This tip makes and breaks the current of one pole in a 380 V breaker: 100 A continuous, 10,000 operations, and fault arcs of 5 kA. It sits on the edge of a copper arm, 3 mm wide and 7.3 mm long, and meets a fixed tip 7 mm wide and 8 mm long; at first touch the arm's edge is parallel to the fixed tip's face and 1.5 mm from it. The arm swings through a notch 9 mm wide in steel arc plates. With three poles, 300,000 tips are needed a year.

The tip must carry 100 A without overheating and part again after an arc has melted its surface. Silver tin oxide does this: the silver conducts, and the oxide makes the faces less likely to weld. It is pressed and sintered to a plain block, which needs no cutting. Solder does not wet the oxide well, so the back has a thin layer of fine silver for hard soldering to the arm.

The block is 4 mm wide, 7 mm long and 1.5 mm thick, which fills the space at first touch. It stands 0.5 mm past the arm on each side, so the silver and not the copper edge faces the arc, and the solder has a ledge to form a fillet on.

It is 3 mm narrower than the fixed tip, so the arm may sit 1.5 mm off centre and still land fully. In the plates' notch it keeps (9 - 4)/2 = 2.5 mm on each side.

The model, in CadQuery:

```python
"""Moving tip."""

import cadquery as cq

TIP_T, TIP_L, ARM_T = 1.5, 7, 3

w = ARM_T + 1
l = TIP_L
t = TIP_T
r = 0.5

result = (
    cq.Workplane("XY")
    .rect(w, l)
    .extrude(t)
    .edges("|Z")
    .fillet(r)
)
```
